A walking deck on a field machine is a thin slotted sheet that lies on two parallel tubes. It needs ribs across, so that it doesn't give underfoot.

- Tubes: 28 mm in diameter, axes 352 mm apart. The sheet lies on their tops.
- Between two rows of slots the sheet has plain bridges 30 mm wide, one every 130 mm. A rib goes under each.
- Frame beams pass straight under the tubes and touch them, in places right below a rib.
- Each rib is set down on the tubes from above.
- A person of 900 N may stand on one foot, 100 mm wide, in the middle of a rib.
- Mud has to fall through.
- 3,600 a year.

A strip on edge gives the most stiffness and hides under the 30 mm bridge, so no slot is blocked. It is laser-cut from 4 mm S235.

Its top is level with the tubes' tops. Its underside stops at 25 mm depth, 3 mm above the tubes' lowest line, so it clears the beams. Counted alone over the 324 mm between the tubes, it bends under the foot with 900 x (324 / 4 - 100 / 8) = 62 N m. On 4 x 25² / 6 = 417 mm³ that is 148 MPa, below the 235 MPa yield, and the sheet welded on top helps.

The ends are coped. A short tongue reaches 5 mm over the shoulder of each tube, and below it the edge drops straight with 0.2 mm to spare. The rib therefore drops in from above, and rests at its right height if the tubes stand true. The tongue itself has no play where the tube is widest: a tube 0.1 mm too close at each end lifts the rib by √(14² - 13.9²) = 1.7 mm, and bent tubes can stray by more. Nothing on the tubes sets the ribs' pitch either. So the welding needs a simple fixture, which holds the tubes 324.2 to 324.7 mm apart, measured between their flanks, and the ribs at 130 mm. The first 0.2 mm is for ribs that the laser cuts long: between tubes 324 mm apart, a rib only 0.1 mm too long would ride up 1.2 mm. At the wide end a rib sits 0.3 mm low, which does no harm.

The model, in build123d:

```python
"""Deck rib. Coped to lie on both tubes of the deck's frame."""

import math
from build123d import *

def polar(r, angle, centre=(0, 0)):
    return (centre[0] + r * math.cos(math.radians(angle)), centre[1] + r * math.sin(math.radians(angle)))


def both(size, middle=0):
    return (middle + size, middle - size)


def heading(a, b):
    return math.degrees(math.atan2(b[1] - a[1], b[0] - a[0]))


SIDE_DECK_X = (625, 977)
RAIL_D = 28
CUT = Mode.SUBTRACT


def hull(*circles):
    """The face inside a taut band round circles (x, y, r), listed anticlockwise. One of negative radius presses on it from outside."""
    pairs = list(zip(circles, circles[1:] + circles[:1]))
    normals = [heading(a, b) - math.degrees(math.acos((a[2] - b[2]) / math.dist(a[:2], b[:2]))) for a, b in pairs]
    edges = []
    for k, (a, b) in enumerate(pairs):
        come, go = normals[k - 1], normals[k]
        edges.append(Edge.make_three_point_arc(*(polar(a[2], t, a) for t in (come, come + (go - come) % 360 / 2 + 180 * (a[2] < 0), go))))
        edges.append(Edge.make_line(polar(a[2], go, a), polar(b[2], go, b)))
    return Face(Wire(edges))


def rounded_path(points, radii, closed=False):
    """Straights through the points, with an arc of the given radius at each corner."""
    points, corners = [Vector(*p) for p in points], []
    for k, (p, r) in enumerate(zip(points, radii)):
        if not r or not closed and k in (0, len(points) - 1):
            corners.append((p,))
            continue
        back, ahead = (points[k - 1] - p).normalized(), (points[(k + 1) % len(points)] - p).normalized()
        half = math.radians(back.get_angle(ahead)) / 2
        corners.append((p + back * (r / math.tan(half)), p + (back + ahead).normalized() * (r / math.sin(half) - r), p + ahead * (r / math.tan(half))))
    edges = []
    for k, corner in enumerate(corners):
        following = corners[(k + 1) % len(corners)][0]
        if len(corner) == 3:
            edges.append(Edge.make_three_point_arc(*corner))
        if (closed or k < len(corners) - 1) and (following - corner[-1]).length > 1e-4:
            edges.append(Edge.make_line(corner[-1], following))
    return Wire(edges)


def outline(*corners):
    """A face through corners (x, y) or (x, y, radius)."""
    if sum(a[0] * b[1] - a[1] * b[0] for a, b in zip(corners, corners[1:] + corners[:1])) < 0:
        corners = corners[::-1]
    return Face(rounded_path([c[:2] for c in corners], [c[2] if len(c) > 2 else 0 for c in corners], closed=True))


def disc(d, at=(0, 0)):
    return Face(Wire.make_circle(d / 2, Plane((*at, 0))))


def prism(faces, z0, z1, mode=Mode.ADD, on=Plane.XY, draft=0, edge=0):
    """Extrudes one face or several from z0 to z1 of a plane; draft and a rounded edge are toward z1."""
    solids = []
    for face in faces if isinstance(faces, list) else [faces]:
        solid = Solid.extrude_taper(face, (0, 0, abs(z1 - z0)), draft) if draft else Solid.extrude(face, (0, 0, abs(z1 - z0)))
        if edge:
            solid = solid.fillet(edge, solid.faces().sort_by(Axis.Z)[-1].outer_wire().edges())
        solids.append((solid if z1 > z0 else solid.mirror(Plane.XY)).moved(Location(on) * Pos(0, 0, z0)))
    add(solids, mode=mode)


def holes(d, spots, z0, z1, on=Plane.XY):
    prism([disc(d, at) for at in spots], min(z0, z1), max(z0, z1), CUT, on)


def plate(face, thickness, *cuts):
    """A flat piece on z = 0. Cuts are faces, or (diameter, spots) for round holes."""
    with BuildPart() as piece:
        extrude(face, amount=thickness, dir=(0, 0, 1))
        for cut in cuts:
            if isinstance(cut, tuple):
                holes(*cut, 0, thickness)
            else:
                prism(cut, 0, thickness, CUT)
    return piece.part


half, r = (SIDE_DECK_X[1] - SIDE_DECK_X[0]) / 2, RAIL_D / 2
end = [(half - 9, r), (half - 9, 0), (half - r - 0.2, 0), (half - r - 0.2, r - 25, 3)]

result = plate(outline(*end, *((-x, *rest) for x, *rest in end[::-1])), 4, [hull((x, 0, r), (x, -r, r)) for x in both(half)])
```
